Please design the outer cover of a small round gauge. It protects two circuit boards and takes the load on the connector at its end.

Zero is the outer face of the gauge's base. The base has a rim 38.1 mm across up to 0.8 mm, then a 36.95 mm spigot up to 4.5, with a round groove at 2.9 mm (radius 1.5, 0.3 deep). The boards and a screen are 36.2 mm across. A connector plate, 30.8 × 12.5 mm with 2 mm corners, faces outwards at 51.8 mm, centred at y = 3. Its D-shaped shell, 17.7 × 9.2 mm with the wide side towards +y, comes through, with 4-40 posts at x = ±12.5. Adjusting screws, to be reached from outside, sit at x = ±7.5, y = -11.7.

Expect 100 N sideways at 75.5 mm. The cover goes on last, over finished boards and sensor, so it must be fixed without heat. Allow 45 mm across. 6,000 a year.

At 6,000 a year a closed shell this deep is worth drawing from sheet. The material is 304, 0.5 mm thick, polished. The blank works out near 96 mm for a 38.1 mm cup, too much for one draw, so there are three with an anneal between.

The cup is 51.2 mm long and 37.1 inside, 0.45 mm clear of the boards all round. Its mouth stops 0.3 mm above the base's rim, so the end can rest on the connector plate despite tolerances. The mouth is then rolled into the groove, without heat.

The outer corner radius is 1.5 mm. That leaves a flat of 17.55 mm radius inside, and the plate's corners reach 17.24, so the plate lies flat.

Openings are pierced after drawing, so they keep their shape: 19 × 10.4 mm for the shell, two of 3.1 for the posts' threads and two of 3.5 for a screwdriver. At the groove, 100 N bends the wall to about 13 MPa; the rolled joint has to be tested.

The model, in CadQuery:

```python
"""Case. Its mouth is rolled into the base's groove.

z = 0 is the mouth, 1.1 mm above the base's outer face. BASE_Z, END_Z and CASE_Z
count from the face of the gauge's port, 29 mm below the base's outer face.
"""

from math import cos, radians, tan
import cadquery as cq

CASE_D, CASE_T, CASE_CORNER = 38.1, 0.5, 1.5
BASE_Z, END_Z, BASE_RIM, CASE_SEAM = 29, 81.3, 0.8, 0.3  # the seam takes up the tolerance of the boards' stack
CRIMP_AT, CRIMP_R, CRIMP_DEEP = 2.9, 1.5, 0.3  # round groove in the base's spigot
SPIGOT_D = CASE_D - 2 * CASE_T - 0.15
CRIMP_RING = SPIGOT_D / 2 - CRIMP_DEEP + CRIMP_R
CASE_Z = BASE_Z + BASE_RIM + CASE_SEAM
CASE_L = END_Z - CASE_Z
TRIM_X, TRIM_Y, TRIM_HOLE = 7.5, -11.7, 3.5  # zero at +x, span at -x
DSUB_Y, DSUB_PITCH = 3, 25
CUTOUT = (19, 10.4, 3)
SHELL_SLOPE = 10
UNC_CLEAR = 3.1
SCREW_LOCKS = [(s * DSUB_PITCH / 2, 0) for s in (-1, 1)]
TRIMMER_PLACES = [(TRIM_X, TRIM_Y), (-TRIM_X, TRIM_Y)]


def dome(d, height, corner):
    return cq.Workplane("XY").circle(d / 2).extrude(height).faces(">Z").edges().fillet(corner)


def drawn_cup(d, height, corner, wall):
    return dome(d, height, corner).cut(dome(d - 2 * wall, height - wall, corner - wall))


def d_corners(width, height, radius):
    """Corners of a D-sub outline that is `width` over its rounded ends; the wide side is +y."""
    slope = radians(SHELL_SLOPE)
    wide = width / 2 - radius + radius / cos(slope) + radius * tan(slope)
    narrow = wide - height * tan(slope)
    return [(wide, height / 2), (-wide, height / 2), (-narrow, -height / 2), (narrow, -height / 2)]


def case_blank():
    end = cq.Workplane("XY", origin=(0, 0, CASE_L))
    dsub = cq.Workplane("XY", origin=(0, DSUB_Y, CASE_L))
    cutout = (
        dsub.polyline(d_corners(*CUTOUT)).close()
        .extrude(-2 * CASE_T)
        .edges("|Z").fillet(CUTOUT[2])
    )
    return (
        drawn_cup(CASE_D, CASE_L, CASE_CORNER, CASE_T)
        .cut(cutout)
        .copyWorkplane(dsub)
        .pushPoints(SCREW_LOCKS).hole(UNC_CLEAR, 2 * CASE_T)
        .copyWorkplane(end)
        .pushPoints(TRIMMER_PLACES).hole(TRIM_HOLE, 2 * CASE_T)
    )


def crimp_ring(radius):
    return (
        cq.Workplane("XZ")
        .moveTo(CRIMP_RING, BASE_Z + CRIMP_AT - CASE_Z)
        .circle(radius)
        .revolve(360, (0, 0, 0), (0, 1, 0))
    )


bead = crimp_ring(CRIMP_R).intersect(
    cq.Workplane("XY", origin=(0, 0, BASE_Z + CRIMP_AT - CASE_Z))
    .circle(CASE_D / 2 - CASE_T)
    .extrude(CRIMP_R, both=True)
)
case = case_blank().union(bead).cut(crimp_ring(CRIMP_R - CASE_T))

result = case
```
